- The tank lid of a cleaning robot swings on two hinges that are screwed to a hood of 4 mm ABS. This part backs up the hood from inside.
- Hinge feet on the hood's top, centred 100 mm each side of the middle. Each has two M4 threads, 24 mm apart, all four in one line. The button-head screws come from below.
- The foot's edge lies 8 mm beyond the screw line.
- The open lid rests on the hinges' own stops. A hand leaning on it gives 50 N at 340 mm from the pin.
- Below the hood's underside 13 mm are free, then comes a tank.
- Damp air over water.
- 300 a year.

Leaning on the lid gives 50 × 0.34 = 17 N m. The feet pry about their edges, 8 mm from the screws, so the four screws together pull with some 2,100 N. Under bare M4 heads that would press on the ABS with 525 / 29.5 mm² = 18 MPa, and the plastic would creep.

One strip under all four heads spreads the pull, replaces four loose washers and ties both hinges together. It is 240 × 14 mm, so there is steel on every side of the 7.6 mm heads and the ends reach past the outer screws.

At 2 mm thick, strap and screw heads take 4.2 of the 13 mm, well clear of the tank. 304 stainless needs no coating in damp air. The strip is laser-cut flat, with 3 mm corner radii and four 4.5 mm holes, and has no bends.

The part in build123d (millimetres):

```python
"""Hinge strap. The origin lies in the robot's middle, 14 behind the hinge pin and level with the strap's underside; the nose points to -y."""

from build123d import *

SIDES = (1, -1)  # the robot's left, then its right
CLEAR = {3: 3.4, 4: 4.5, 5: 5.5, 6: 6.6, 8: 9}  # clearance holes, ISO 273
HEIGHT = 1035
HINGE_X = 100
HINGE_Y = -14
HINGE_W = 40
HINGE_HOLES, HINGE_HOLE_X = (-18, 25), 12  # from the pin
STRAP_W, STRAP_T = 14, 2  # spreads the hinges' load under the hood


def holes(d, points, plane=Plane.XY):
    """Through holes in the part that is being built. A tapped hole has its thread's major diameter."""
    with Locations(*(plane.location * Pos(*p) for p in points)):
        Cylinder(d / 2, 2 * HEIGHT, mode=Mode.SUBTRACT)


HOOD_HINGE_HOLES, LID_HINGE_HOLES = ([(side * HINGE_X + k * HINGE_HOLE_X, HINGE_Y + y) for side in SIDES for k in SIDES] for y in HINGE_HOLES)

with BuildPart() as strap:
    with BuildSketch():
        with Locations((0, HINGE_Y + HINGE_HOLES[0])):
            RectangleRounded(2 * HINGE_X + HINGE_W, STRAP_W, 3)
    extrude(amount=STRAP_T)
    holes(CLEAR[4], HOOD_HINGE_HOLES)

result = strap.part
```
